Between a rover's two tail rods we need a carrier for the soil shovel and its servo. Datum is the shovel's pivot axis, at mid-width; "behind" means toward the tail.

- Rods run fore and aft at ±124 mm, level with the pivot, in sleeves 18 mm across.
- The shovel's bracket is 104 mm wide and swings 210° between two flanged bushes, 12 mm outside and 7 mm long, whose flanges seat at ±53.3 mm.
- The servo and its holder drop in from above on the right, from 59 to 111 mm out. They need a space 44 mm long, 59 mm at the ears, and 41 mm deep, centred 10 mm behind the pivot; the ears' part lies 76 to 91 mm out. Four 2.9 mm tapping screws hold the holder's lid, 66 and 104 mm out, 18 mm ahead of the pivot and 45 mm behind it. The servo's 3.5 mm lead leaves to the front, 98 mm out and 8 mm below the pivot.
- A closing plate is fixed 66 mm behind the pivot, at -45, 0 and 45 mm, level with the pivot but for the middle point, which is 12 mm higher.
- When digging, a 64 mm wide stop presses up with 560 N, 13 mm above the pivot and from 24 mm behind it. Each bush takes 280 N.

Sand, sun, low mass. One a year.

One piece a year, with a servo pocket, bearing seats and ribs, suits nylon powder printing: PA12 needs neither tool nor supports.

The body is a U, 270 x 90 x 50 mm with round ends, open to the front. Its 112 mm gap clears the shovel's bracket, and 20 mm bosses reach in to the bushes. Hollows open below, leaving walls of 3 mm and up, save mass and let the powder out. Outside each rod's sleeve the wall is 2 mm after reaming.

The stop meets a ledge 12 mm thick that stands 17 mm out of the rear web. It bends to 560 × 17/(64 × 12²/6) = 6 MPa.

Printed holes are not accurate enough for the pivot. Both bush seats are therefore reamed in line, through a 12.5 mm hole in the left end that the rod's sleeve later closes. The sleeves' bores are reamed too. A print may come out 0.3 mm large, and holes printed at their finished 12 and 18 mm would then leave the reamers nothing to cut. The seats are therefore printed at 11.5 mm and the sleeves' bores at 17.5 mm, which leaves at least 0.5 - 0.3 = 0.2 mm to ream. Three full-height ribs hold brass inserts for the closing plate. The servo's lead drops into an open slot at the front.

The model, in CadQuery:

```python
"""Carrier."""

import cadquery as cq

SIDES = (-1, 1)  # the rover's right and left
PILOT = 2.3  # for 2.9 tapping screws
SERVO_L = 40.4
SERVO_AXIS = 10.1
SERVO_MID = SERVO_AXIS - SERVO_L / 2
HORN_TOP = 17
TAIL_X = 124
CARRIER_W, CARRIER_L, CARRIER_H, CARRIER_FRONT, FORK_X, FORK_END = 270, 90, 50, -24, 56, 41
CARRIER_BACK = CARRIER_FRONT + CARRIER_L
GUIDE_D = 18
SHOVEL_W = 100
YOKE_T = 2
YOKE_START = -13
STOP_PLATE_W = 64
STOP_LEDGE = 24
BACK_SCREWS = [(-45, 0), (0, 12), (45, 0)]
PIVOT_D = 10
PIVOT_HEAD_L = 5.5
PIVOT_BOSS = 20
PIVOT_BUSH = (PIVOT_D, 12, 7, 18, 1)  # each takes 280 N when the shovel digs, 4.7 MPa
BUSH_X = SHOVEL_W / 2 + YOKE_T + 0.3 + PIVOT_BUSH[4]
POCKET_X = BUSH_X + PIVOT_BUSH[2] - PIVOT_BUSH[4]
PIVOT_END = POCKET_X + 0.2 + PIVOT_HEAD_L
SHOVEL_SERVO_X = -(PIVOT_END + 0.5 + HORN_TOP)
HATCH_SCREWS = [(x, y) for x in (-104, -66) for y in (-18, 45)]
POCKET_END, POCKET_W, POCKET_DEEP, EAR_ROOM, SERVO_WALL, SERVO_WAY_X = 111, 44, 41, 59, 8, -98
SERVO_WAY_Z = -8
LEAD_SLOT = 4.6
HOLLOW_WALL = 3
REAMER_WAY = 12.5  # through the carrier's left end, so that both bush seats are reamed in line; the guide closes it
REAM_STOCK = 0.5  # the bush seats and the guides' bores are printed so much smaller, as a print may come out 0.3 large


def insert_hole(places, d, length):
    """The seat of a heat-set insert."""
    return places.circle((d + 1) / 2).extrude(length + 1.5)


def make_carrier():
    top, wall = CARRIER_H / 2, HOLLOW_WALL
    front_plane = cq.Workplane("XZ", origin=(0, CARRIER_FRONT, 0))
    back_plane = cq.Workplane("XZ", origin=(0, CARRIER_BACK, 0))

    carrier = front_plane.slot2D(CARRIER_W, CARRIER_H).extrude(-CARRIER_L).faces("|Y").edges().fillet(1.5)
    carrier = carrier.cut(cq.Workplane(origin=(0, FORK_END - CARRIER_L / 2, 0)).box(2 * FORK_X, CARRIER_L, CARRIER_H))
    # the ledge that the stop plate's toe meets from below when the shovel digs
    carrier = carrier.union(
        cq.Workplane(origin=(0, (STOP_LEDGE + FORK_END) / 2, top))
        .rect(STOP_PLATE_W, FORK_END - STOP_LEDGE)
        .extrude(-(top + YOKE_START))
    )
    # the servo's pocket
    carrier = carrier.cut(
        cq.Workplane(origin=(-(POCKET_X + POCKET_END) / 2, -SERVO_MID, top))
        .rect(POCKET_END - POCKET_X, POCKET_W)
        .extrude(-POCKET_DEEP)
    )
    carrier = carrier.cut(
        cq.Workplane(origin=(SHOVEL_SERVO_X - 1, -SERVO_MID, top))
        .rect(2 * SERVO_WALL - 1, EAR_ROOM)
        .extrude(-POCKET_DEEP)
    )
    carrier = carrier.cut(cq.Workplane(origin=(0, 0, top)).pushPoints(HATCH_SCREWS).circle(PILOT / 2).extrude(-9))
    carrier = carrier.cut(
        front_plane.pushPoints([(SERVO_WAY_X, top)])
        .slot2D(2 * (top - SERVO_WAY_Z) + LEAD_SLOT, LEAD_SLOT, 90)
        .extrude(CARRIER_FRONT)
    )

    # Hollows, open below
    for left, right, front, deep in (
        (POCKET_X, POCKET_END, CARRIER_FRONT + wall, CARRIER_H - wall),
        (wall - FORK_X, FORK_X - wall, FORK_END + 6, CARRIER_H - 4),
        (-POCKET_END, -POCKET_X, FORK_END + 2, CARRIER_H - 12),
    ):
        carrier = carrier.cut(
            cq.Workplane(origin=(left, front, -top))
            .box(right - left, CARRIER_BACK - wall - front, deep, centered=False)
        )

    # ribs that take the back plate's inserts
    carrier = carrier.union(
        back_plane.pushPoints([(x, 0) for x, _ in BACK_SCREWS])
        .rect(11, CARRIER_H)
        .extrude(CARRIER_BACK - FORK_END)
    )
    carrier = carrier.cut(
        back_plane.pushPoints([(side * TAIL_X, 0) for side in SIDES])
        .circle((GUIDE_D - REAM_STOCK) / 2)
        .extrude(CARRIER_L)
    )
    for side in SIDES:
        bush_plane = cq.Workplane("YZ", origin=(side * BUSH_X, 0, 0))
        carrier = carrier.union(bush_plane.circle(PIVOT_BOSS / 2).extrude(side * (FORK_X - BUSH_X)))
        carrier = carrier.cut(
            bush_plane.circle((PIVOT_BUSH[1] - REAM_STOCK) / 2).extrude(side * (POCKET_X - BUSH_X))
        )
    carrier = carrier.cut(
        cq.Workplane("YZ", origin=(POCKET_END, 0, 0)).circle(REAMER_WAY / 2).extrude(CARRIER_W / 2 - POCKET_END)
    )
    return carrier.cut(insert_hole(back_plane.pushPoints(BACK_SCREWS), 4, 8))


result = make_carrier()
```
